This is the bottom of a driverless forklift's welded steel chassis. Positions are (x forward, y left) in mm from the front axle's middle.

- Ballast: 790 kg on M20 rods at (−751, ±380); 190 kg on M16 rods at (−975, ±296) and (−975, ±380). Battery: 200 kg at x −497.
- Side walls stand on it at y ±415 to ±430; the rear wall's face is at x −1245.
- Axle cheeks stand at y ±365 to ±415, from x −335 forward.
- The drive sweeps a 290 mm circle through it at (−1045, 0).
- The mast foot swings back to x −296, within y ±355.
- Bumper: M6 screws into the edge at y ±105, ±310 and x −1015, −975, −660, −350. Its lead bush is 24 mm, at (−1030, 290).
- Anti-tip pads: M12 at (−940, ±365).
- Scanners: M6 at (−1185, ±402) and (−1075, ±448).
- 150 a year, dry indoor use.

Everything heavy stands on this plate or is tied to it, so it is one piece of 20 mm S355, laser cut, then drilled and tapped. The thickness gives the M20 rods a full diameter of thread, so they need no nuts underneath. It also leaves 7 mm of steel either side of the M6 bumper holes, which are drilled 18 mm into the edge.

The plate is 930 mm wide and ends at x −1255. That puts its edge 35 mm outside the side walls and 10 mm behind the rear wall, so the bumper sits proud of both. The rear corners are rounded to 45 mm.

The drive well is 350 mm across, 30 mm clear of the swept circle all round, and leaves a 35 mm rim behind it. In front, the middle is cut back to x −305 to clear the mast foot. Two ears run on to x −270, so that each axle cheek has 65 mm of floor to be welded to.

The model, in FreeCAD:

```python
"""Floor plate."""

import FreeCAD as App
import Part
from FreeCAD import Vector

SIDES = (-1, 1)
EDGE_BREAK = 0.25  # the plate is too large to tumble: its cut edges are broken at 45 degrees with a hand beveller, and the rims of all its holes with a countersink


def both(x, y):
    return [Vector(x, side * y, 0) for side in SIDES]


BODY_HALF = 430
SIDE_T = 15
INNER_HALF = BODY_HALF - SIDE_T
FLOOR_T, FLOOR_HALF, FLOOR_REAR_X, FLOOR_FRONT_X, FLOOR_R = 20, 465, -1255, -270, 45
FLOOR_NOTCH_X, DRIVE_WELL_D = -305, 350  # the drive wheel drops out through the well
NOTCH_R = 10
CHEEK_T = 50
CHEEK_Y = INNER_HALF - CHEEK_T
BUMPER_REAR_YS, BUMPER_SIDE_XS = (-310, -105, 105, 310), (-1015, -975, -660, -350)
BUMPER_LEAD_AT = (-1030, 290)
LEAD_HOLE = 24
PAD_AT = both(-940, 365)
SLAB_X = -751
TIE_ROD_Y = 380
WEIGHT_RODS = [(-975, 296), (-975, 380)]
STEER_X = -1045
SCANNER_AT, SCANNER_TURN = (-1130, 425), 113
SCANNER_PITCH = 120


def near(a, b):
    return abs(a - b) < 1e-3


def drill(d, spots):
    """Cutters for holes through the plate at the spots."""
    return [Part.makeCylinder(d / 2, FLOOR_T + 2, spot - Vector(0, 0, 1)) for spot in spots]


def upright_edges(shape, x, y):
    """The vertical edges at (x, y) and (x, -y)."""
    return [e for e in shape.Edges
            if near(e.CenterOfMass.x, x) and near(abs(e.CenterOfMass.y), y) and near(e.CenterOfMass.z, FLOOR_T / 2)]


def sharp(edge):
    """Outside edges: around the top and bottom, the front corners and the rims of the bumper screw holes."""
    c = edge.CenterOfMass
    if near(c.z, 0) or near(c.z, FLOOR_T) or near(c.x, FLOOR_FRONT_X):
        return True
    return isinstance(edge.Curve, Part.Circle) and (near(c.x, FLOOR_REAR_X) or near(abs(c.y), FLOOR_HALF))


# each screw: its spot on the plate's edge, and the direction into the plate
BUMPER_SCREWS = [*((Vector(FLOOR_REAR_X, y, FLOOR_T / 2), Vector(1, 0, 0)) for y in BUMPER_REAR_YS),
                 *((Vector(x, side * FLOOR_HALF, FLOOR_T / 2), Vector(0, -side, 0)) for side in SIDES for x in BUMPER_SIDE_XS)]
SCANNER_SCREWS = [scanner + App.Rotation(Vector(0, 0, 1), side * SCANNER_TURN).multVec(spot)
                  for side, scanner in zip(SIDES, both(*SCANNER_AT)) for spot in both(0, SCANNER_PITCH / 2)]
WEIGHT_ROD_SPOTS = [spot for rod in WEIGHT_RODS for spot in both(*rod)]

plate = Part.makeBox(FLOOR_FRONT_X - FLOOR_REAR_X, 2 * FLOOR_HALF, FLOOR_T, Vector(FLOOR_REAR_X, -FLOOR_HALF, 0))
notch = Part.makeBox(FLOOR_FRONT_X - FLOOR_NOTCH_X + 10, 2 * CHEEK_Y, FLOOR_T + 2, Vector(FLOOR_NOTCH_X, -CHEEK_Y, -1))
plate = plate.cut(notch)
plate = plate.makeFillet(FLOOR_R, upright_edges(plate, FLOOR_REAR_X, FLOOR_HALF))
plate = plate.makeFillet(NOTCH_R, upright_edges(plate, FLOOR_NOTCH_X, CHEEK_Y))

holes = drill(DRIVE_WELL_D, [Vector(STEER_X, 0, 0)])
holes += drill(LEAD_HOLE, [Vector(*BUMPER_LEAD_AT, 0)])
holes += drill(20, both(SLAB_X, TIE_ROD_Y))
holes += drill(16, WEIGHT_ROD_SPOTS)
holes += drill(12, PAD_AT)
holes += drill(6, SCANNER_SCREWS)
holes += [Part.makeCylinder(6 / 2, 18, spot, inward) for spot, inward in BUMPER_SCREWS]
plate = plate.cut(holes).Solids[0]

result = plate.makeChamfer(EDGE_BREAK, [e for e in plate.Edges if sharp(e)])
Part.show(result)
```
